Left wall of a stair climber's drive housing, 60 a year. Coordinates in mm: forward from the track's centreline, height above the floor.

- Axle (78, 112.5) and rod (94, 565), both 20 mm, hang it in the frame: up to 1.26 kN.
- Idler axle end, 14 mm, at (0, 149), adjustable by 6 up and down. A 28 mm drive shaft passes at (0, 669.7), carried elsewhere.
- Inside, M5 into bars at (-6, 243), (0, 411), (106, 390), (104.5, 645), and a motor plate at (109, 146 / 191 / 236).
- Outside, four spacers at heights 222, 357, 500, 608, each with M5 at ±17.
- M4: panel (76, 455 / 595); chain guard (76, 229), (22, 126), fitted from inside.
- 16 mm cable fittings at (88, 320 / 360).
- A chain runs 2 mm from the inner face.
- Stair edges touch the track 58 behind the centreline; frame tubes start at 119.5. The top slopes 30° down forward.

Nearly everything in the housing bolts to this wall, so it is one flat plate, laser cut from 6061-T6. Countersinks and threads are added afterwards.

The chain decides the thickness. With 2 mm of room, the spacers' screw heads must be sunk in the inner face. An M5 countersink is 2.9 mm deep, so 4 mm plate still leaves metal under the head. At the axle the pressure is 1,260 / (20 × 4) = 16 MPa.

The rear edge is 50 mm behind the centreline, so the track stands 8 mm proud and the metal misses the stair edges. The front edge at 118 mm clears the frame's tubes. The top follows a 50 mm radius round the drive shaft and then the 30° slope.

The idler's hole is a slot with 12 mm between its end centres. The shaft gets a 31 mm hole, so it never touches. The panel's M4 screws are sunk from outside, and the guard's two holes are tapped, so no nuts are needed on the track side.

The model, in build123d:

```python
"""Left side plate."""

import math
from build123d import *

DOWN = (0, 0, -1)
UP = (0, 0, 1)
STANDING = (Align.CENTER, Align.CENTER, Align.MIN)
PITCH = {3: 0.5, 4: 0.7, 5: 0.8, 6: 1, 8: 1.25}
TAP_DRILL = {3: 2.5, 4: 3.3, 5: 4.2, 6: 5, 8: 6.8}
CLEAR = {3: 3.4, 4: 4.5, 5: 5.5, 6: 6.6, 8: 9}
SINK = {4: 9, 5: 11.2}
SKIN = 1.5
PLATE = 4
SHAFT_HOLE = 20.3
HANGER_Y, HANGER_Z = -40, 565
AXLE_Y = -56
WHEEL_D = 225
AXLE_Z = WHEEL_D / 2
UNIT_Y, IDLER_Z = -134, 149  # low enough to drive over the top step
BELT_PITCH = 12.7
PULLEY_TEETH = 26
BELT_TEETH = 108
CENTRES = (BELT_TEETH - PULLEY_TEETH) / 2 * BELT_PITCH
DRIVE_Z = IDLER_Z + CENTRES
IDLER_END_D, IDLER_TRAVEL = 14, 6
CHEEK_R = 50
HOOD_Z = 255
HOOD_SLOPE = 30
BAY_U = 114
LIP_Z = 636
BAR = 16
HOOD_BAR, LIP_BAR = (-6, HOOD_Z - 12), (BAY_U - SKIN - BAR / 2, LIP_Z + 9)
TRAY_BAR, COVER_BAR = (0, 411), (BAY_U - BAR / 2, 390)  # the chain has 17 of room on each side of the tray's bar
CROSS_BARS = (HOOD_BAR, LIP_BAR, TRAY_BAR, COVER_BAR)
SPACER_ZS = (222, 357, 500, 608)
SPACER_SCREW_US = (-17, 17)
PORT_U, PORT_ZS, PORT_D = 88, (320, 360), 16.2  # two cable glands
SHAFT_BODY_D = 28
MOTOR_PLATE_T = 10
MOTOR_PLATE_Z = 191
MOTOR_PLATE_SCREWS = (-45, 0, 45)
GUARD_SCREWS = ((76, 229), (22, 126))
PANEL_U = 52
PANEL_SCREW_U, PANEL_SCREW_ZS = 24, (455, 595)


def outline(corners):
    """A polygon from (x, y, corner radius)."""
    with BuildSketch() as sketch:
        with BuildLine():
            Polyline(*[c[:2] for c in corners], close=True)
        make_face()
        for x, y, r in corners:
            if r:
                fillet(sketch.vertices().sort_by_distance((x, y, 0))[0], r)
    return sketch.sketch


def drilled(at, along, d, depth, **finish):
    return {"at": at, "along": along, "d": d, "depth": depth, **finish}


def tapped(at, along, size, length):
    return drilled(at, along, TAP_DRILL[size], length + 3 * PITCH[size], tap=size, tap_depth=length)


def countersunk(at, along, size):
    return drilled(at, along, CLEAR[size], PLATE + 2, countersink=SINK[size])


def cut_holes(holes):
    """Cuts drilled, reamed, tapped and countersunk holes into the piece that is being built."""
    for hole in holes:
        mouth, r = Plane(hole["at"], z_dir=hole["along"]), hole.get("ream", hole["d"]) / 2
        with Locations(mouth):
            Cylinder(r, hole["depth"], align=STANDING, mode=Mode.SUBTRACT)
            if "tap" in hole:
                Cylinder(hole["tap"] / 2, hole["tap_depth"], align=STANDING, mode=Mode.SUBTRACT)
            if "countersink" in hole:
                Cone(hole["countersink"] / 2, 0, hole["countersink"] / 2, align=STANDING, mode=Mode.SUBTRACT)
        with Locations(mouth.offset(hole["depth"])):
            Cone(r, 0, 0.6 * r, align=STANDING, mode=Mode.SUBTRACT)


def slope_z(u, r):
    """Height of the slope that leaves a circle of radius r about the drive shaft."""
    return DRIVE_Z + (r - u * math.sin(math.radians(HOOD_SLOPE))) / math.cos(math.radians(HOOD_SLOPE))


def from_inside(side, places, size):
    """Countersunk holes in the face of a left (-1) or right (1) plate that looks toward the middle."""
    return [countersunk((u, z, PLATE * (side < 0)), (0, 0, side), size) for u, z in places]


SPACER_SCREWS = [(u, z) for z in SPACER_ZS for u in SPACER_SCREW_US]
MOTOR_PLATE_EDGE = [(BAY_U - MOTOR_PLATE_T / 2, MOTOR_PLATE_Z + z) for z in MOTOR_PLATE_SCREWS]
PANEL_SCREWS = [(PANEL_U + PANEL_SCREW_U, z) for z in PANEL_SCREW_ZS]


def side_plate_holes(side):
    guard = [tapped((u, z, PLATE), DOWN, 4, PLATE + 2) for u, z in GUARD_SCREWS if side < 0]
    return from_inside(side, SPACER_SCREWS, 5) + from_inside(-side, PANEL_SCREWS, 4) + guard


def idler_slot():
    with BuildSketch() as slot, Locations((0, IDLER_Z)):
        SlotCenterToCenter(2 * IDLER_TRAVEL, IDLER_END_D + 0.3, rotation=90)
    return slot.sketch


side = -1

edge, sole = BAY_U + 4, AXLE_Z - 22
corners = [(-CHEEK_R, IDLER_Z - 43, CHEEK_R), (60, sole, 20), (edge, sole, 20), (edge, slope_z(edge, CHEEK_R), 6), (-CHEEK_R, slope_z(-CHEEK_R, CHEEK_R), CHEEK_R)]
with BuildPart() as plate:
    extrude(outline(corners), PLATE, UP)
    extrude(idler_slot(), PLATE, mode=Mode.SUBTRACT)
    with Locations((0, DRIVE_Z)):
        Hole(SHAFT_BODY_D / 2 + 1.5)
    with Locations((AXLE_Y - UNIT_Y, AXLE_Z), (HANGER_Y - UNIT_Y, HANGER_Z)):
        Hole(SHAFT_HOLE / 2)
    with Locations(*CROSS_BARS, *MOTOR_PLATE_EDGE):
        Hole(CLEAR[5] / 2)
    with Locations(*[(PORT_U, z) for z in PORT_ZS]):
        Hole(PORT_D / 2)
    cut_holes(side_plate_holes(side))

result = plate.part
```
